This open-topped cover shields the lifting handle and antenna of a seabed sensing unit from snags, and lets a 250 mm float rise out through it. Heights run from its foot, which is joined to a stainless ring of 480 mm outside diameter. Inside, guide fins reach 192 mm radius at 67 mm height, the folded handle reaches about 177 mm at 72 mm, and the antenna's tower ends at 71 mm. The float comes up through a 292 mm bore. During transport a pin up to 19 mm thick crosses the cover just above the tower to hold the float down. An ROV pulls on a grip on the cover's flank with 500 N. It stays ten years in seawater without anodes; 12 are needed a year.

The contents narrow upward, so the cover is a cone: 480 mm at the foot, 336 mm at the top, 115 mm high. It passes the fins with about 2.5 mm. A smooth cone also gives a line or cable little to catch on.

I spin it warm from 3 mm titanium grade 2 over a mandrel. A rolled cone would need a seam and a separate rim; spinning gives flank and rim in one piece, and one simple mandrel is reasonable for 12 a year. The rim turns inward to a 316 mm mouth, which stiffens the free edge. That mouth is still 24 mm wider than the bore below, so the rising float has nothing to catch on.

Two opposite 25 mm holes, 85 mm up, take the transport pin. They stand square to the sloping flank, so a level pin of up to 19 mm passes, and lies about 3 mm above the tower. The holes are drilled in a jig after spinning.

The titanium is there for the ten years. 316 would miss them: in seawater without anodes it pits, and under growth and in the crevices at the ring it can start to corrode within months. Titanium grade 2 does neither in cold seawater. It is spun warm because the rim's 6 mm inside bend, twice the thickness, is tight for cold titanium. Titanium can't be welded to stainless steel, so I have asked the designers of the ring and of the grip with its lugs for titanium grade 2 too, in unchanged sizes. The welds are TIG, with argon on both faces, because hot titanium turns brittle in air.

CAD program (CadQuery, mm):

```python
"""Cowl."""

from math import atan2, cos, degrees, radians, sin, tan
import cadquery as cq


def sind(angle):
    return sin(radians(angle))


def cosd(angle):
    return cos(radians(angle))


def tand(angle):
    return tan(radians(angle))


GAP = 0.05  # root gap of the welds
COWL_D, COWL_TOP_D, COWL_H, COWL_T, COWL_MOUTH, COWL_EDGE_R = 480, 336, 115, 3, 316, 6
COWL_HOLE, COWL_HOLE_Z = 25, 85  # for a transport pin that is pulled before launch
COWL_SLOPE = degrees(atan2(COWL_H, (COWL_D - COWL_TOP_D) / 2))


def rod(a, b, d):
    """A round bar, or hole, from a to b."""
    return cq.Workplane(cq.Plane(origin=a, normal=b - a)).circle(d / 2).extrude((b - a).Length)


def cowl_profile():
    """The cowl's wall, from the mouth to the rim, in the plane of (r, z)."""
    rim = COWL_D / 2 - COWL_T / sind(COWL_SLOPE)
    top = COWL_H - COWL_T
    corner = rim - (top - GAP) / tand(COWL_SLOPE)
    outer_r = COWL_EDGE_R + COWL_T

    def bend(r, angle):
        """A point on the rounded edge, at an angle from the vertical."""
        return (
            corner - COWL_EDGE_R * tand(COWL_SLOPE / 2) + r * sind(angle),
            top - COWL_EDGE_R + r * cosd(angle),
        )

    return (
        cq.Workplane("XZ")
        .moveTo(COWL_MOUTH / 2, top)
        .lineTo(*bend(COWL_EDGE_R, 0))
        .threePointArc(bend(COWL_EDGE_R, COWL_SLOPE / 2), bend(COWL_EDGE_R, COWL_SLOPE))
        .lineTo(rim, GAP)
        .lineTo(rim + COWL_T * sind(COWL_SLOPE), GAP + COWL_T * cosd(COWL_SLOPE))
        .lineTo(*bend(outer_r, COWL_SLOPE))
        .threePointArc(bend(outer_r, COWL_SLOPE / 2), bend(outer_r, 0))
        .lineTo(COWL_MOUTH / 2, COWL_H)
        .close()
    )


COWL_HOLES = [
    (
        cq.Vector(0, side * (COWL_D / 2 - COWL_HOLE_Z / tand(COWL_SLOPE)), COWL_HOLE_Z),
        cq.Vector(0, -side * sind(COWL_SLOPE), -cosd(COWL_SLOPE)),
    )
    for side in (-1, 1)
]

# spun warm from titanium grade 2
cowl = cowl_profile().revolve(360, (0, 0, 0), (0, 1, 0))
for at, way in COWL_HOLES:
    cowl = cowl.cut(rod(at - way * 5, at + way * 10, COWL_HOLE))

result = cowl
```
